This part closes the bottom, nose and tail of a cargo rover's welded hull. Millimetres: x from the centreline, y from mid-length toward the tail, z from the ground.

- Side walls: inner faces x ±289.3. Outline: nose and tail y ±654, down to z 280, then 45° to z 155.
- Deck seats: front z 349, M6 at (±70, -583); rear z 379, M6 at (±180, 634). The rear deck's hatch frame hangs level with the rear seat, out to x ±161 and y 619, with a weld round it.
- Nose: lamp windows 150 x 30 at x ±165, z 324; 18 mm sensors at x ±258, z 326; bumper M5 at x ±278, z 291 and 334; lamp rail M5 at x 0, ±145, z 291.
- Tail: four 80 mm fans, z 328, 88 apart; 16 mm handles at x ±208, z 310, and button at x -235, z 355.
- Skid plates on both slopes: seven M5 each.
- Battery: 25 kg, 270 x 400, at y -310, between walls at x ±212; 3 g bumps.
- Wet ground; the belly must drain. The walls at x ±212 have 16 mm limber holes at the floor, at y ±145.
- 40 a year.

The floor must be tight from nose to tail, so I make it from one sheet with six folds. Five separate plates would add four cross seams in the spray. S235 welds readily to the side walls.

The gauge is 2.66 mm. Between the walls the battery bends a 400 mm wide strip: at 3 g, 736 N / 4 x (424 - 135) = 53 N m, over 472 mm³, gives 113 MPa, under half of the yield stress.

The top edges fold inward as lips that carry the deck seals. Two 26 mm wide tabs carry the front lip back to the screws at y -583. The rear lip is notched over 336 mm.

Fan bores are cut flat, before folding. The lamp windows are milled after it: their top edges come to 4.1 mm from the lip's bend, and closer than 2.5 gauges, 6.7 mm, the fold would warp them. Seats for the clinch nuts are drilled. The nuts are closed, so their screws can't leak. Three 12 mm holes in the belly take one-way drain valves.

CAD program (CadQuery, mm):

```python
"""Hull floor."""

import cadquery as cq

HULL_T, HULL_R = 2.66, 3.2  # steel
CLEAR = {3: 3.4, 4: 4.5, 5: 5.5, 6: 6.6, 8: 9, 10: 11}  # clearance holes, ISO 273
NUT_HOLE = {5: 6.4, 6: 8.7}  # drilled seats of self-clinching nuts
SIDES = ENDS = (-1, 1)
TYRE_R = 242
AXLE_Z = TYRE_R
HULL_X, NOSE_Y, BELLY_Z, CHIN_Z = 292, 654, 155, 280
RIM_Z, REAR_Z = 349, 379  # the rims under the front and the rear deck
BELLY_Y = NOSE_Y - (CHIN_Z - BELLY_Z)  # nose and tail rise at 45 degrees
INNER_X = HULL_X - HULL_T
RIM_X, NOSE_LIP_Y, TAIL_LIP_Y = 260, -610, 620  # inner edges of the rims
LIP_SCREW_X, LIP_SCREW_Y, LIP_TAB = 70, -583, 26  # tabs carry the nose lip back to the deck's screws
TAIL_NOTCH_X, TAIL_NOTCH_Y = 168, 628  # room for the hatch frame's weld
DRAIN_D = 12
DRAINS = [(0, -91), (-140, 345), (140, 345)]
TAIL_FAN = (80, 38, 71.5)
TAIL_FAN_PITCH = 88
TAIL_FAN_Z = 328
FAN_WALL = 2
DECK_SCREW_X = 275
FRONT_DECK_SCREWS = [(s * DECK_SCREW_X, y) for s in SIDES for y in range(-446, 239, 228)] + [(s * x, LIP_SCREW_Y) for s in SIDES for x in (LIP_SCREW_X, DECK_SCREW_X)]
REAR_DECK_SCREWS = [(s * DECK_SCREW_X, y) for s in SIDES for y in (390, 560)] + [(s * 180, 634) for s in SIDES] + [(s * 265, 303) for s in SIDES]
BUMPER_SCREWS = [(s * 278, z) for s in SIDES for z in (291, 334)]
RAIL_SCREWS = [(x, 291) for x in (-145, 0, 145)]
LAMP_X, LAMP_Z, WINDOW, WINDOW_FALL = 165, 324, (150, 30), 7  # each window's top edge falls toward the middle
SONAR_X, SONAR_Z, SONAR_D = 258, 326, 18
SKID_SCREWS = [(x, 163) for x in (-190, 0, 190)] + [(s * 272, v) for s in SIDES for v in (40, 140)]
SLOPES = {e: cq.Plane(origin=(0, e * BELLY_Y, BELLY_Z), xDir=(-e, 0, 0), normal=(0, e, -1)) for e in ENDS}
LEVER_L = 68
RELEASE_X = 208
RELEASE_Z = AXLE_Z + LEVER_L
RESET_AT = (-235, 355)
PANEL_D = 16
PANEL_FLATS, PANEL_PLAY = 14, 0.3  # the tail's handles are twisted by hand, so they have two flats, and holes to match

# Each plane lies on a face of the sheet, with the metal behind it.
NOSE = cq.Plane.XZ(origin=(0, -NOSE_Y, 0))
TAIL = cq.Plane.XZ(origin=(0, NOSE_Y - HULL_T, 0))
BELLY = cq.Plane.XY(origin=(0, 0, BELLY_Z + HULL_T))
FRONT_RIM = cq.Plane.XY(origin=(0, 0, RIM_Z))
REAR_RIM = cq.Plane.XY(origin=(0, 0, REAR_Z))


def square(pitch):
    return [(a * pitch / 2, b * pitch / 2) for a in SIDES for b in SIDES]


def holes(plane, points, d):
    return cq.Workplane(plane).pushPoints(points).circle(d / 2).extrude(-HULL_T)


def round_corners(body, points, r):
    edges = [body.edges(cq.selectors.NearestToPointSelector((0, p.x, p.y))).val() for p in points]
    return body.newObject(edges).fillet(r)


def folded_sheet(corners, t, r, half_width):
    """A folded sheet along x: the corners of its outer face, with the metal to their left."""
    face = [cq.Vector(*p) for p in corners]
    ways = [(b - a).normalized() for a, b in zip(face, face[1:])]
    left = [cq.Vector(0, 0, 1).cross(w) for w in ways]
    back = [p + (a + b) * (t / (1 + a.dot(b))) for p, a, b in zip(face, left[:1] + left, left + left[-1:])]
    sheet = (
        cq.Workplane("YZ", origin=(-half_width, 0, 0))
        .polyline([(p.x, p.y) for p in face + back[::-1]])
        .close()
        .extrude(2 * half_width)
    )
    sheet = round_corners(sheet, face[1:-1], r + t)
    return round_corners(sheet, back[1:-1], r)


def flatted_holes(plane, points):
    """Panel holes with two flats, which face along x."""
    flats = cq.Workplane(plane).pushPoints(points).rect(PANEL_FLATS + PANEL_PLAY, 2 * PANEL_D).extrude(-HULL_T)
    return holes(plane, points, PANEL_D + PANEL_PLAY).intersect(flats)


def lamp_window():
    w, h = WINDOW[0] / 2, WINDOW[1] / 2
    return (
        cq.Workplane(NOSE)
        .polyline([(LAMP_X + a, LAMP_Z + b) for a, b in ((-w, -h), (w, -h), (w, h), (-w, h - WINDOW_FALL))])
        .close()
        .extrude(-HULL_T)
        .edges("|Y")
        .fillet(4)
    )


HULL_OUTLINE = [(-NOSE_Y, RIM_Z), (-NOSE_Y, CHIN_Z), (-BELLY_Y, BELLY_Z), (BELLY_Y, BELLY_Z), (NOSE_Y, CHIN_Z), (NOSE_Y, REAR_Z)]
TAIL_FANS = [((k - 1.5) * TAIL_FAN_PITCH, TAIL_FAN_Z) for k in range(4)]
TAIL_FAN_SCREWS = [(x + a, z + b) for x, z in TAIL_FANS for a, b in square(TAIL_FAN[2])]
RELEASE_SEATS = [(s * RELEASE_X, RELEASE_Z) for s in SIDES]

hull = folded_sheet([(NOSE_LIP_Y, RIM_Z), *HULL_OUTLINE, (TAIL_LIP_Y, REAR_Z)], HULL_T, HULL_R, INNER_X)

tab_end = LIP_SCREW_Y + LIP_TAB / 2
tabs = (
    cq.Workplane(FRONT_RIM)
    .pushPoints([(s * LIP_SCREW_X, (NOSE_LIP_Y + tab_end) / 2) for s in SIDES])
    .rect(LIP_TAB, tab_end - NOSE_LIP_Y)
    .extrude(-HULL_T)
    .edges("|Z and >Y")
    .fillet(10)
)
notch = (
    cq.Workplane(REAR_RIM)
    .center(0, TAIL_LIP_Y)
    .rect(2 * TAIL_NOTCH_X, 2 * (TAIL_NOTCH_Y - TAIL_LIP_Y))
    .extrude(-HULL_T)
    .edges("|Z")
    .fillet(4)
)
hull = hull.union(tabs).cut(notch)

# Lamp windows and sensor holes
window = lamp_window()
hull = (
    hull.cut(window)
    .cut(window.mirror("YZ"))
    .cut(holes(NOSE, [(s * SONAR_X, SONAR_Z) for s in SIDES], SONAR_D + 0.5))
)

hull = (
    hull.cut(holes(BELLY, DRAINS, DRAIN_D))
    .cut(holes(TAIL, TAIL_FANS, TAIL_FAN[0] - 2 * FAN_WALL))
    .cut(holes(TAIL, TAIL_FAN_SCREWS, CLEAR[4]))
    .cut(holes(TAIL, [RESET_AT], PANEL_D + PANEL_PLAY))
    .cut(flatted_holes(TAIL, RELEASE_SEATS))
    .cut(holes(NOSE, RAIL_SCREWS, CLEAR[5]))
)

# Seats of the nuts
hull = hull.cut(holes(NOSE, BUMPER_SCREWS, NUT_HOLE[5]))
for rim, screws in ((FRONT_RIM, FRONT_DECK_SCREWS), (REAR_RIM, REAR_DECK_SCREWS)):
    hull = hull.cut(holes(rim, [q for q in screws if abs(q[0]) < RIM_X], NUT_HOLE[6]))
for slope in SLOPES.values():
    hull = hull.cut(holes(slope, SKID_SCREWS, NUT_HOLE[5]))

result = hull
```
